In five joints of a robot arm, wires come up through the middle of a circuit board and must be held there, so that a full turn of the joint either way twists only the length below and never pulls on the plugs. The board is 1.6 ±0.16 mm thick and has an 8 mm hole with a 3.2 mm wide slot running outward from it; a supply strand 3 mm across and a data pair 1.6 mm across pass through, and a 2.5 mm wide cable tie holds them 13 mm above the board's underside. It has to go in by hand from above once the board is mounted, and at 4,000 arms a year that makes 20,000.

Fitting by hand from above calls for a snap, so I mould the post in PA6, which bends without breaking. A barb reaches 0.35 mm past the hole's edge, and a 2.5 mm slit down one side lets it give. Between barb and collar there are 1.9 mm, enough for the thickest board at 1.76 mm. A 3 mm key in the board's slot stops the post from turning with the wires.

The bore is 5 mm. Both strands side by side take 4.6 mm, so they can twist freely inside. At the top more than half of the tube is left away, and the tie presses the wires straight against the remaining shell. A groove 2.8 mm wide keeps the tie at its height.

The mould parts through the post's axis, and a core pin forms the bore.

The part in CadQuery (millimetres):

```python
"""Tie post. Snaps into the board's middle, keyed in its slot. The wires turn freely in it up to the open shell at its top, where a tie holds them."""

import cadquery as cq

LEAD = 0.4  # lead-in chamfer
PLATE_TOP = 13
STANDOFF = 12
BOARD_T = 1.6
BOARD_Z = PLATE_TOP + STANDOFF
BOARD_HOLE = 8
BOARD_SLOT = 3.2
POST_BORE, POST_SHELL, POST_TIE = 5, 0.9, 38  # the tie post in the board's middle: its bore, where its open shell begins, and the height of its tie
SNAP_ROOM, BARB_L = 0.3, 1.5  # under the board, so that the post's barb latches on the thickest one
TIE_W, TIE_LUG = 2.8, 1  # room for a 2.5 mm cable tie, and the lug that keeps it on
UP = (True, True, False)


def turned(section):
    """A half section of (radius, height) points, revolved about z."""
    return cq.Workplane("XZ").polyline(section).close().revolve(360, (0, 0), (0, 1))


def sleeve(outside, inside):
    """A turned piece from its outer and inner line, both running upward."""
    return turned(outside + inside[::-1])


def lifted(line, z):
    return [(r, z + h) for r, h in line]


def post_bore():
    return [(POST_BORE / 2 + 0.2, -SNAP_ROOM - BARB_L), (POST_BORE / 2, POST_TIE - BOARD_Z + TIE_W / 2 + TIE_LUG)]


def post_opening():
    """What is left out of the tie post's top, so that the tie bears on the wires."""
    return (
        cq.Workplane("XY")
        .box(BOARD_HOLE, 2 * BOARD_HOLE, 3 * TIE_W, centered=UP)
        .translate((POST_SHELL - BOARD_HOLE / 2, 0, POST_TIE - BOARD_Z - TIE_W / 2 - TIE_LUG))
    )


bore, neck, tie = POST_BORE / 2, BOARD_HOLE / 2 - 0.05, POST_TIE - BOARD_Z
low, high = tie - TIE_W / 2, tie + TIE_W / 2
barb = lifted([(neck - 0.3, -BARB_L), (neck + LEAD, -0.3), (neck + LEAD, 0), (neck, 0)], -SNAP_ROOM)
key = cq.Workplane("XY").box(2, BOARD_SLOT - 0.2, BOARD_T + 1, centered=UP).translate((neck + 0.2, 0, 0))
slit = cq.Workplane("XY").box(BOARD_HOLE, bore, 2 * tie).translate((-BOARD_HOLE / 2, 0, 0))

post = (
    sleeve([*barb, (neck, BOARD_T), (neck + 0.8, BOARD_T), (neck + 0.8, BOARD_T + 1),
            (neck + 0.2, BOARD_T + 1.6), (neck + 0.2, low), (neck - 0.3, low), (neck - 0.3, high), (neck + 0.2, high), (neck + 0.2, high + TIE_LUG)], post_bore())
    .union(key)
    .cut(post_opening())
    .cut(slit)  # the slit lets the barb give
)

result = post
```
